- Holds a soldering iron cartridge and lets it give way by 4 mm when the tip meets a board. It must not turn.
- Datum: rear face of the fixed holder, z = 0, positive toward the tip.
- Holder: aluminium, 12 mm reamed bore, z = 0 to 27.
- Three M2.5 screws in the holder reach into the bore from one side, at z = 4, 11 and 18.
- Spring: 12.4 mm inside, 14 mm outside, between the holder and z = 37 at rest. It pushes forward with 2.4 to 4.8 N.
- Iron: 9 mm shank from z = 0 to 42, then a 13 mm collar. It has to be exchangeable.
- Up to 10 N on the tip; hot, with flux vapour.
- 150 a year.

The sleeve slides next to a hot iron, in flux. Stainless 303 suits that: it resists corrosion, conducts heat poorly for a metal, and turns well. Outside and bore are finished in one chucking, so the tip stays on centre.

The body is 11.97 mm in the holder's 12 mm bore, and guided over all 27 mm. With the 9 mm bore that leaves a wall of 1.5 mm. A head 15 mm across, from z = 37 to 42, takes the spring behind and the iron's collar in front. It is also thick enough for an M2.5 thread, whose set screw holds the iron.

One slot, 2.6 mm wide, does the rest. The holder's three screws stand in it and keep the sleeve from turning. Its length is set so that the rear screw meets one end at rest, and the front screw the other end after 4 mm. A push of 10 N therefore ends on a screw, and does not crush the spring.

The part in OpenSCAD (millimetres):

```openscad
// Iron sleeve. The holder's rear face, z = 0 in the brief, lies at z = 110 here; z still runs toward the tip.

$fn = 96;

LEAD = 0.3;  // lead-in chamfer

IRON_HOLDER = [[-26, -7], [-51, -30], [110, 137]];
IRON_SCREWS = [for (z = [114, 121, 128]) [-43.5, z]];
IRON_D = 9;
SLEEVE_D = 12;
SLEEVE_END = 152;
IRON_FLOAT = 4;
IRON_SPRING_FITTED = 10;
SLEEVE_START = IRON_HOLDER[2][0];
SLEEVE_HEAD = IRON_HOLDER[2][1] + IRON_SPRING_FITTED;
HEAD_D = 15;
SCREW_D = 2.5;
SLOT_R = 1.3;
eps = 0.1;

module iron_sleeve() {
    r = (SLEEVE_D - 0.03) / 2;
    head_r = HEAD_D / 2;
    rotate_extrude()
        polygon([
            [0, SLEEVE_START],
            [r - LEAD, SLEEVE_START],
            [r, SLEEVE_START + LEAD],
            [r, SLEEVE_HEAD],
            [head_r, SLEEVE_HEAD],
            [head_r, SLEEVE_END - LEAD],
            [head_r - LEAD, SLEEVE_END],
            [0, SLEEVE_END]
        ]);
}

module iron_sleeve_holes() {
    translate([0, 0, SLEEVE_START - 1])
        cylinder(d = IRON_D, h = SLEEVE_END - SLEEVE_START + 2);

    // Threads are plain at the major diameter
    translate([IRON_D / 2 - 1, 0, (SLEEVE_HEAD + SLEEVE_END) / 2])
        rotate([0, 90, 0])
            cylinder(d = SCREW_D, h = (HEAD_D - IRON_D) / 2 + 2);
}

module sleeve_slot() {
    low = IRON_D / 2 - 1;
    hull()
        for (z = [IRON_SCREWS[0][1] + 0.05, IRON_SCREWS[2][1] + IRON_FLOAT - 0.05])
            translate([low, 0, z])
                rotate([0, 90, 0])
                    cylinder(r = SLOT_R, h = SLEEVE_D / 2 - low + eps);
}

difference() {
    iron_sleeve();
    sleeve_slot();
    iron_sleeve_holes();
}
```
